A robot's sanding motor must float 8 mm along its axis, on three 6 mm guide rods. This part carries the motor; 500 a year are needed. Datum is its upper face, on the motor's axis.

The motor sits on top. It is 60 mm across, with a pilot 30 mm across and 3 mm long, and four M4 threads 8 mm deep at radius 22, at 0° and every 90° on. An eccentric turns on its shaft; the eccentric's hub sweeps a radius of 14.5 mm, from 3.5 to 14.3 mm below the datum. The rods stand at radius 38, at 60, 180 and 300°. On them run ball bushes 12 mm across and 35 mm long, whose lower ends lie 10 mm below the datum. A coil spring, 12.6 mm inside and 14.8 mm outside, stands round each bush and pushes down on this part. A dust hood hangs below on four M3 screws at radius 20, at 45° and every 90° on. Its duct, 30 mm wide, rises past the motor from x = 31 mm outward.

Fixed pillars leave a radius of 46.9 mm. The disc tilts the part with up to 4.7 Nm.

The part should be light, since it follows the work, yet hold three bushes parallel. A 10 mm plate of 6061 does both. It is turned from bar to give a true 30 mm bore for the motor, then drilled and notched on the mill.

The diameter is 92 mm. The springs reach out to radius 45.4, and the flat face ends at 45.5 inside its chamfer, so each spring stands fully supported and the pillars stay 0.9 mm clear.

Three pressed bushes would bind if their bores were slightly out. I drill the seats to 12.2 mm and bond the bushes while they stand on the rods, so the rods align them. Each then takes a third of the tilt, about 1.6 Nm. The metal outside each seat is only 1.9 mm thick, which bonding, unlike pressing, does not strain.

Motor screws sink 4.5 mm from below, out of the hood's way. A notch 42 mm wide lets the duct through with 6 mm on each side.

CAD program (FreeCAD, mm):

```python
"""Carriage."""

from math import cos, radians, sin

import FreeCAD as App
import Part
from FreeCAD import Vector

LEAD_IN = 0.5
CLEARANCE = {2.5: 2.9, 3: 3.4, 4: 4.5, 5: 5.5, 6: 6.6, 8: 9}
CAP_HEAD = {2: 3.8, 2.5: 4.5, 3: 5.5, 4: 7, 5: 8.5, 6: 10, 8: 13}
GUIDE_R = 38
BUSH_SEAT = 12.2
CARRIAGE_R, CARRIAGE_PLATE = 46, 10
SANDER_PILOT_R = 15
SANDER_SCREW_R = 22
SHROUD_SCREW_R = 20
DUST_WAY = 30
DUST_WAY_X = 31


def polar(r, angle, z=0):
    return Vector(r * cos(radians(angle)), r * sin(radians(angle)), z)


def angles(count, start=0):
    return [start + 360 * k / count for k in range(count)]


def circle_of(count, r, z, start=0):
    return [polar(r, a, z) for a in angles(count, start)]


def hole(at, d, low, high):
    """A round cutter between two heights above the point."""
    return Part.makeCylinder(d / 2, high - low, at + Vector(0, 0, low))


def tapped(at, size, thickness):
    return hole(at, size, -0.5, thickness + 0.5)


def passage(at, size, thickness, counterbore):
    """A counterbored clearance hole for a screw."""
    head = hole(at, CAP_HEAD[size] + 1, -0.5, counterbore)
    return head.fuse(hole(at, CLEARANCE[size], -0.5, thickness + 0.5))


def bush_seat(at, thickness):
    r = BUSH_SEAT / 2
    sink = 0.4
    mouth = Part.makeCone(r + sink + 1, r, sink + 1, at - Vector(0, 0, 1))
    return mouth.fuse(hole(at, BUSH_SEAT, sink, thickness + 0.5))


def guides(z):
    return circle_of(3, GUIDE_R, z, 60)


def carriage_body():
    base = Vector(0, 0, -CARRIAGE_PLATE)
    body = Part.makeCylinder(CARRIAGE_R, CARRIAGE_PLATE, base)
    body = body.cut(Part.makeCylinder(SANDER_PILOT_R, CARRIAGE_PLATE, base))
    rims = [e for e in body.Edges if isinstance(e.Curve, Part.Circle)]
    return body.makeChamfer(LEAD_IN, rims)


def carriage_holes():
    z = -CARRIAGE_PLATE
    return ([bush_seat(p, CARRIAGE_PLATE) for p in guides(z)]
            + [passage(p, 4, CARRIAGE_PLATE, counterbore=4.5) for p in circle_of(4, SANDER_SCREW_R, z)]
            + [tapped(p, 3, CARRIAGE_PLATE) for p in circle_of(4, SHROUD_SCREW_R, z, 45)])


def carriage_notch():
    """Lets the dust duct through."""
    width = DUST_WAY + 12
    notch = Part.makeBox(30, width, CARRIAGE_PLATE, Vector(DUST_WAY_X - 0.5, -width / 2, -CARRIAGE_PLATE))
    corners = [e for e in notch.Edges if e.BoundBox.ZLength > CARRIAGE_PLATE / 2]
    return notch.makeFillet(6, corners)


carriage = carriage_body().cut(carriage_notch())
carriage = carriage.cut(carriage_holes())

result = carriage.removeSplitter()
Part.show(result)
```
